A gearmotor turns this worm to swing a water cannon; a crew member can turn it by hand instead.

- Datum: the worm's axis, z 0 where it passes nearest the wheel's axis.
- Wheel: bronze, 88 right-hand teeth, module 2, pressure angle 14.5°, 20 mm wide, 180.6 mm over the tips, its axis 100.3 mm away. One turn moves it one tooth. It must hold still with the motor off.
- The worm lies in a 30 mm bore.
- Two 15 x 35 x 11 ball bearings sit at z ±66.9 to ±77.9.
- Motor: a tang 5 mm thick and 10 mm wide reaches in to z -73; its shaft's face is at z -79.5.
- A 15 mm shaft seal runs at z 87 to 94.
- A knob with a 14 mm deep D-socket, 12 mm with 10 mm across the flat, starts at z 100 and is held by an M4 screw.
- Load: 476 N along the axis, 950 N peak; 1.2 N m at 355 rpm.
- Grease inside, water outside. 120 a year.

Holding still asks for a small lead angle. A pitch diameter of 24 mm with a single start gives 4.8 degrees, below the friction angle at rest, so no brake is needed. The tips are then 28 mm, 1 mm clear of the bore all round.

The thread is 44 mm long. At the pitch line the wheel's tip circle spans 38 mm, so the teeth never run off its end.

Worm and shaft are one turned piece. Shoulders at z ±66.9 pass the axial force to the bearings, whose 15 mm seats are ground. The shaft between thread and shoulders is 18.6 mm, just below the thread's root, so the tool runs out freely.

At the motor's end a 5.1 mm slot, 7 mm deep, takes the tang with 1 mm to spare at its bottom. The other end is a 12 mm D, 14 mm long, with an M4 thread.

Stainless 420 resists the water at the seal and can be hardened. The thread and the seal's seat are induction hardened, and the thread is then polished against the bronze.

The model, in CadQuery:

```python
"""Pan worm."""

import math
import cadquery as cq

PITCH = {3: 0.5, 4: 0.7, 5: 0.8, 6: 1.0, 8: 1.25, 10: 1.5, 12: 1.75, 16: 2.0}  # ISO metric coarse
CORE = {3: 2.5, 4: 3.3, 5: 4.2, 6: 5, 8: 6.8, 10: 8.5, 12: 10.2, 16: 14}
SNUG = 0.01
PAN_WORM_FACE = 80
MODULE = 2
WORM_D = 24
WORM_L = 44
PRESSURE_ANGLE = 14.5  # two teeth always share the load
LEAD_ANGLE = math.degrees(math.asin(MODULE / WORM_D))
FACE_MODULE = MODULE / math.cos(math.radians(LEAD_ANGLE))
WORM_LEAD = math.pi * FACE_MODULE
WORM_BEARING = (15, 35, 11)
WORM_SPIGOT = 2
TANG_W = 5
TANG_L = 6
HAND_END_D = 12
HAND_FLAT = 10
HAND_END_L = 14
PAN_HAND = 100


def tapped(body, place, d, depth):
    """Blind threads; the core hole runs three pitches deeper."""
    top = cq.Workplane("XY", origin=place)
    body = body.cut(top.circle(d / 2).extrude(-depth))
    return body.cut(top.circle(CORE[d] / 2).extrude(-(depth + 3 * PITCH[d])))


def half_section(outside, edge=0.5):
    """Half the section of a round piece along z. Rows: (diameter, from, to). Square edges are chamfered."""
    ring = [cq.Vector(d / 2, z) for d, a, b in outside for z in (a, b)]
    ring += [cq.Vector(0, outside[-1][2]), cq.Vector(0, outside[0][1])]
    points = []
    for a, p, b in zip(ring[-1:] + ring[:-1], ring, ring[1:] + ring[:1]):
        square = (p - a).normalized().cross((b - p).normalized()).z > 0.999
        if square and p.x > 0 and min((a - p).Length, (b - p).Length) > 1.9 * edge:
            points += [p + (q - p).normalized() * edge for q in (a, b)]
        else:
            points.append(p)
    return cq.Workplane("XZ").polyline([(p.x, p.y) for p in points]).close()


WORM_TIP, WORM_ROOT = WORM_D + 2 * MODULE, WORM_D - 2.5 * MODULE
WORM_GAP = WORM_LEAD / 2 - 2.5 * MODULE * math.tan(math.radians(PRESSURE_ANGLE))  # width of the groove at its root


def worm_section(face, hand):
    journal, _, width = WORM_BEARING
    shoulder, start, end = face - WORM_SPIGOT - width - 0.1, -face + 1, hand + HAND_END_L
    rows = [
        (journal + SNUG, start, -shoulder),
        (WORM_ROOT - 0.4, -shoulder, -WORM_L / 2),
        (WORM_TIP, -WORM_L / 2, WORM_L / 2),
        (WORM_ROOT - 0.4, WORM_L / 2, shoulder),
        (journal + SNUG, shoulder, face - 1),
        (journal - 0.05, face - 1, hand),
        (HAND_END_D, hand, end),
    ]
    return half_section(rows)


face = PAN_WORM_FACE
hand = PAN_HAND

journal, start, end = WORM_BEARING[0], -face + 1, hand + HAND_END_L
flare = (WORM_TIP / 2 + 0.5 - WORM_ROOT / 2) * math.tan(math.radians(PRESSURE_ANGLE))
helix = cq.Wire.makeHelix(WORM_LEAD, WORM_LEAD, WORM_D / 2)
turn = (
    cq.Workplane("XZ")
    .polyline([
        (WORM_ROOT / 2, -WORM_GAP / 2),
        (WORM_TIP / 2 + 0.5, -WORM_GAP / 2 - flare),
        (WORM_TIP / 2 + 0.5, WORM_GAP / 2 + flare),
        (WORM_ROOT / 2, WORM_GAP / 2),
    ])
    .close()
    .sweep(cq.Workplane(obj=helix), isFrenet=True)
)

part = worm_section(face, hand).revolve(360, (0, 0, 0), (0, 1, 0))
for k in range(-4, 4):
    part = part.cut(turn.translate((0, 0, k * WORM_LEAD)))
part = part.cut(
    cq.Workplane("XY", origin=(0, 0, start))
    .box(TANG_W + 0.1, journal + 1, TANG_L + 1, centered=(True, True, False))
)
part = part.cut(
    cq.Workplane("XY", origin=(HAND_FLAT - HAND_END_D / 2, 0, hand))
    .box(HAND_END_D, HAND_END_D, HAND_END_L, centered=(False, True, False))
)
part = tapped(part, (0, 0, end), 4, 10)

result = part
```
